- Holds a plastic guide ring out to the side of a robot's turntable, so that a moving conduit keeps clear of it.
- Datum: middle of the turntable's mounting pad, mm; x points outward.
- Pad: 24 × 50, level, with M6 threads at (0, ±14).
- Guide ring: centre (136, −10), foot 54 along x and 26 along y, M6 threads in its foot at (118, −10) and (154, −10), screwed from below.
- The conduit pulls on the ring with up to 100 N, up or down, at every swing of the arm.
- Turns with the robot, in glaze mist.
- 300 a year.

Pad and ring foot are both level, so a flat arm joins them without a bend. It is laser-cut from 5 mm S235 and painted.

The ring stands 136 mm beyond the pad's screws. An upward pull of 100 N bends the plate there with 13.6 N m. The two holes leave 37 mm of width, so that is 13,600 / (37 × 5² / 6) = 88 MPa, and the ring moves by about 0.7 mm. The load repeats all day, so I want the stress low; 3 mm sheet would see 245 MPa, above the steel's yield.

The plate widens from 50 mm at the pad to 70 mm at its outer end, which holds the whole of the ring's foot. All four holes are 6.6 mm for M6: two down into the pad and two up into the ring. Rounded corners of 8 mm leave nothing for a sleeve or hose to catch on.

CAD program (build123d, mm):

```python
"""Cable tray."""

import math
from typing import NamedTuple
from build123d import *

def corners(width, height, u=0.0, v=0.0):
    return [(u + a * width / 2, v + b * height / 2) for a, b in ((1, -1), (1, 1), (-1, 1), (-1, -1))]


def oblong(width, height, radius, u=0.0, v=0.0):
    """A rounded rectangle as an outline: the circles (u, v, r) that a band runs round, anticlockwise."""
    return [(*p, radius) for p in corners(width - 2 * radius, height - 2 * radius, u, v)]


CENTRE = [(0, 0)]
CLEARANCE = {3: 3.4, 4: 4.5, 5: 5.5, 6: 6.6, 8: 9.0, 10: 11.0, 12: 13.5, 14: 15.5, 16: 18.0}
DRILL_POINT = 140


class Bore(NamedTuple):
    """A round seat or face under a plane. inner: what is open already; fit: an H7 seat with a lead-in."""
    plane: Plane
    d: float
    depth: float
    above: float = 0.0
    inner: float = 0.0
    fit: bool = False
    spots: list = CENTRE


class Pocket(NamedTuple):
    """A milled oblong about its plane's origin."""
    plane: Plane
    width: float
    height: float
    radius: float
    depth: float
    above: float = 0.0


class Faced(NamedTuple):
    """A face that is milled right across."""
    plane: Plane
    width: float
    height: float
    above: float


class BackFaced(NamedTuple):
    """The back of a flange, cut from the side; the plane looks away from the flange."""
    plane: Plane
    d: float
    inner: float
    above: float


LEAD_IN = 0.8
EDGE = 0.5  # chamfer on turned corners
TRAY_SPOTS, TRAY_SHEET, GUIDE_AT = [(0, -14), (0, 14)], 5, (136, -10)
GUIDE_HOLES = (-18, 18)
GUIDE_SPOTS = [(GUIDE_AT[0] + u, GUIDE_AT[1]) for u in GUIDE_HOLES]


def tangents(outline):
    """For each circle of an outline: where the band comes onto it, the middle of its arc, and where it leaves. A negative radius makes a hollow."""
    normals = []
    for (u, v, r), (p, q, s) in zip(outline, outline[1:] + outline[:1]):
        normals.append(math.atan2(q - v, p - u) - math.acos((r - s) / math.hypot(p - u, q - v)))
    arcs = []
    for (u, v, r), a, b in zip(outline, normals[-1:] + normals, normals):
        arcs.append([(u + r * math.cos(t), v + r * math.sin(t)) for t in (a, a + (b - a) % math.copysign(math.tau, r) / 2, b)])
    return arcs


def band(outline, plane=Plane.XY):
    """The sketch inside a band that runs round the circles."""
    with BuildSketch(plane) as sketch:
        if len(outline) == 1:
            with Locations(outline[0][:2]):
                Circle(outline[0][2])
        else:
            arcs = tangents(outline)
            with BuildLine():
                for arc, following in zip(arcs, arcs[1:] + arcs[:1]):
                    ThreePointArc(*arc)
                    Line(arc[2], following[0])
            make_face()
    return sketch.sketch


def broken(profile, edge=EDGE):
    """A closed profile of (diameter, z), anticlockwise, with its square outer corners chamfered."""
    points = []
    for before, (d, z), after in zip(profile[-1:] + profile, profile, profile[1:] + profile[:1]):
        come, go = ((d - before[0]) / 2, z - before[1]), ((after[0] - d) / 2, after[1] - z)
        a, b = math.hypot(*come), math.hypot(*go)
        if d > 0 and min(a, b) > 2 * edge + 0.1 and come[0] * go[1] - come[1] * go[0] > 0.99 * a * b:
            points += [(d - 2 * edge * come[0] / a, z - edge * come[1] / a), (d + 2 * edge * go[0] / b, z + edge * go[1] / b)]
        else:
            points.append((d, z))
    return points


def turned(profile, plane=Plane.XY, edge=EDGE):
    """A profile of (diameter, z), revolved about the plane's normal."""
    with BuildPart() as solid:
        with BuildSketch(Plane(plane.origin, plane.x_dir, -plane.y_dir)):
            Polygon(*[(d / 2, z) for d, z in (broken(profile, edge) if edge else profile)], align=None)
        revolve(axis=Axis(plane.origin, plane.z_dir))
    return solid.part


def steps(*rows, bore=0):
    """The profile of a stepped shaft from rows of (diameter, from, to)."""
    return [(bore, rows[0][1]), *[p for d, a, b in rows for p in ((d, a), (d, b))], (bore, rows[-1][2])]


def slab(plane, outline, start, end):
    with BuildPart() as solid:
        extrude(band(outline, plane.offset(start)), amount=end - start, dir=plane.z_dir)
    return solid.part


def room_of(cut):
    """The solids that a machined feature takes away."""
    if isinstance(cut, Faced):
        return [slab(cut.plane, oblong(cut.width, cut.height, 1), 0, cut.above)]
    if isinstance(cut, Pocket):
        return [slab(cut.plane, oblong(cut.width, cut.height, cut.radius), -cut.depth, cut.above + 0.01)]
    if isinstance(cut, BackFaced):
        return [turned(steps((cut.d, 0, cut.above), bore=cut.inner), cut.plane, 0)]
    over = cut.above + 0.01
    if isinstance(cut, Bore):
        mouth = [(cut.d, -LEAD_IN), (cut.d + 2 * LEAD_IN, 0), (cut.d + 2 * LEAD_IN, over)] if cut.fit else [(cut.d, over)]
        profile = [(0, -cut.depth), (cut.d, -cut.depth), *mouth, (0, over)]
    else:
        point = cut.drill / 2 / math.tan(math.radians(DRILL_POINT / 2))
        profile = [(0, -cut.depth - 0.01), (cut.d, -cut.depth - 0.01)] if cut.through else [(0, -cut.drilled - point), (cut.drill, -cut.drilled)]
        profile += [(cut.drill, -cut.depth), (cut.d, -cut.depth)] if cut.drill != cut.d and not cut.through else []
        profile += [(cut.d, -cut.sink[1]), (cut.sink[0], -cut.sink[1]), (cut.sink[0], over)] if cut.sink else [(cut.d, over)]
        profile.append((0, over))
    tool = turned(profile, edge=0)
    return [tool.moved(Location(cut.plane) * Pos(*spot)) for spot in cut.spots]


def machine(cuts):
    """Takes machined features out of the part that is being built."""
    if cuts:
        add([solid for cut in cuts for solid in room_of(cut)], mode=Mode.SUBTRACT)


class Blank(NamedTuple):
    """A flat piece: its outline, the windows cut with it, and the holes that are drilled afterwards."""
    outline: list
    thickness: float
    windows: list = ()
    holes: list = ()


def eyes(spots, d):
    return [[(u, v, d / 2)] for u, v in spots]


TRAY_BLANK = Blank([(-4, -17, 8), (GUIDE_AT[0] + 22, GUIDE_AT[1] - 14, 8), (GUIDE_AT[0] + 22, GUIDE_AT[1] + 40, 8), (-4, 17, 8)], TRAY_SHEET,
                   eyes(TRAY_SPOTS + GUIDE_SPOTS, CLEARANCE[6]))
blank = TRAY_BLANK

with BuildPart() as part:
    extrude(band(blank.outline), amount=blank.thickness)
    for window in blank.windows:
        extrude(band(window), amount=blank.thickness, mode=Mode.SUBTRACT)
    machine(blank.holes)

result = part.part
```
